- Job: hold the rolling ball under the nose of a small classroom robot car.
- Datum: the floor, on the ball's vertical axis.
- Main ball: 12 mm steel, free to roll every way; it must not drop out when the car is lifted.
- It runs against four 4 mm steel balls, centres 12.1 up and 5.18 from the axis, at 45° to the car's width.
- A plate under the circuit board closes the top at 14.1 and bears on the small balls with its flat underside. Four tabs on it, 2.6 wide, hang 0.9 below that face into the windows beside the small balls, 6.9 to 7.9 from the axis.
- The board has two 2.4 mm screw holes, 8.1 either side of the axis across the car.
- Floor sensors leave 10.6 mm either side.
- Load: 12 N down when a hand leans on the car.
- It must pass over 1 mm mat edges, in classroom dust.
- 3,000 a year.

Steel balls slide against this piece as they roll, so I mould it in acetal, which runs dry. Everything inside opens upward, so one core forms the seat, pockets and windows.

The seat has a 6.15 mm radius, 0.15 clear of the ball. It closes below the ball's equator to a 9.8 mm mouth, which a 12 mm ball cannot pass. The underside is 1.8 mm above the floor, 0.8 over the thickest mat.

Each small ball has a pocket 0.1 mm clear all round. The pocket's floor is 0.4 below the ball, so the load goes from ball to ball and up into the closing plate, 12/(4 × 0.76) = 3.9 N between balls. Its sideways share goes into the plastic around them. A 3 mm window opens each pocket outward.

Two ears reach 10.4 mm from the axis, just inside the sensors. Each has a 1.7 mm pilot hole 8.2 deep for a thread-forming screw and leaves about 1 mm of wall beside the ball's seat.

CAD program (FreeCAD, mm):

```python
"""Caster cup."""

import math
import FreeCAD as App
import Part
from FreeCAD import Vector

TYRE_D = 43.4
AXLE_Z = TYRE_D / 2
MOTOR_H = 10
PCB = 1.6
BOARD_TOP = AXLE_Z - MOTOR_H / 2
BOARD_Z = BOARD_TOP - PCB
BALL_D = 12
BALL_PLAY = 0.15
BEARING_BALL_PLAY = 0.1
CUP_D, CUP_BOTTOM, CUP_ROUND, LID_T = 15.8, 1.8, 1.2, 1
CUP_TOP = BOARD_Z - LID_T
CUP_EAR_X, CUP_EAR_W, CUP_EAR_BOTTOM, CUP_EAR_ROUND = 10.4, 5.8, 4.3, 2.2
CASTER_SCREW_X, CASTER_PILOT_D, CASTER_PILOT_L = 8.1, 1.7, 8.2
BEARING_BALL_D = 4
WINDOW_W = 3
WINDOW_Z = 9.7
BEARING_BALL_Z = CUP_TOP - BEARING_BALL_D / 2
BEARING_BALL_R = math.sqrt(((BALL_D + BEARING_BALL_D) / 2) ** 2 - (BEARING_BALL_Z - BALL_D / 2) ** 2)
Z_AXIS = Vector(0, 0, 1)


def slope(degrees):
    return math.tan(math.radians(degrees))


def ear_outline(z, inset):
    """The rounded rectangle of the ears at height z, drawn in by inset."""
    x, y, r = CUP_EAR_X - inset, CUP_EAR_W / 2 - inset, CUP_EAR_ROUND - inset
    cx, cy = x - r, y - r
    return Part.Wire([
        Part.makeLine(Vector(x, -cy, z), Vector(x, cy, z)),
        Part.makeCircle(r, Vector(cx, cy, z), Z_AXIS, 0, 90),
        Part.makeLine(Vector(cx, y, z), Vector(-cx, y, z)),
        Part.makeCircle(r, Vector(-cx, cy, z), Z_AXIS, 90, 180),
        Part.makeLine(Vector(-x, cy, z), Vector(-x, -cy, z)),
        Part.makeCircle(r, Vector(-cx, -cy, z), Z_AXIS, 180, 270),
        Part.makeLine(Vector(-cx, -y, z), Vector(cx, -y, z)),
        Part.makeCircle(r, Vector(cx, -cy, z), Z_AXIS, 270, 360),
    ])


def window_outline(z, inset):
    """The rectangle of a window on the x axis at height z, drawn in by inset."""
    x1, x2 = BEARING_BALL_R + inset, BEARING_BALL_R + CUP_D / 2 - inset
    y = WINDOW_W / 2 - inset
    return Part.makePolygon([
        Vector(x1, -y, z), Vector(x2, -y, z), Vector(x2, y, z), Vector(x1, y, z), Vector(x1, -y, z),
    ])


def four_around(shape):
    return [shape.rotated(Vector(0, 0, 0), Z_AXIS, 45 + 90 * i) for i in range(4)]


def caster_cup_blank():
    """The outside of the cup, with z = 0 on the floor."""
    height = CUP_TOP - CUP_BOTTOM
    body = Part.makeCone(CUP_D / 2 - height * slope(1), CUP_D / 2, height, Vector(0, 0, CUP_BOTTOM))
    bottom_edge = [e for e in body.Edges if abs(e.CenterOfMass.z - CUP_BOTTOM) < 1e-4]
    body = body.makeFillet(CUP_ROUND, bottom_edge)
    inset = (CUP_TOP - CUP_EAR_BOTTOM) * slope(0.8)
    ears = Part.makeLoft([ear_outline(CUP_EAR_BOTTOM, inset), ear_outline(CUP_TOP, 0)], True, True)
    return body.fuse(ears).removeSplitter()


def caster_windows():
    inset = (CUP_TOP - WINDOW_Z) * slope(1)
    window = Part.makeLoft([window_outline(WINDOW_Z, inset), window_outline(CUP_TOP, 0)], True, True)
    return four_around(window)


blank, windows, seat = caster_cup_blank(), caster_windows(), BALL_D / 2 + BALL_PLAY
pocket, deep = BEARING_BALL_D / 2 + BEARING_BALL_PLAY, CUP_TOP - WINDOW_Z

lip = math.sqrt(seat ** 2 - (BALL_D / 2 - CUP_BOTTOM - 0.5) ** 2)
half_angle = math.asin((BALL_D / 2 - CUP_BOTTOM - 0.5) / seat) / 2
lip_top = Vector(lip, 0, CUP_BOTTOM + 0.5)
arc_middle = Vector(seat * math.cos(half_angle), 0, BALL_D / 2 - seat * math.sin(half_angle))
equator = Vector(seat, 0, BALL_D / 2)
arc = Part.Arc(lip_top, arc_middle, equator).toShape()
sides = Part.makePolygon([
    equator,
    Vector(seat + (CUP_TOP - BALL_D / 2) * slope(0.6), 0, CUP_TOP),
    Vector(0, 0, CUP_TOP),
    Vector(0, 0, CUP_BOTTOM),
    Vector(lip, 0, CUP_BOTTOM),
    lip_top,
])
profile = Part.Face(Part.Wire([arc] + sides.Edges))
cup = blank.cut(profile.revolve(Vector(0, 0, 0), Z_AXIS, 360))

# pockets for the four bearing balls, each with its window
ball_pocket = Part.makeCone(pocket, pocket + deep * slope(0.6), deep, Vector(BEARING_BALL_R, 0, WINDOW_Z))
for tool in four_around(ball_pocket) + windows:
    cup = cup.cut(tool)

for x in (-CASTER_SCREW_X, CASTER_SCREW_X):
    cup = cup.cut(Part.makeCylinder(CASTER_PILOT_D / 2, CASTER_PILOT_L, Vector(x, 0, CUP_TOP - CASTER_PILOT_L)))

result = cup.removeSplitter()
Part.show(result)
```
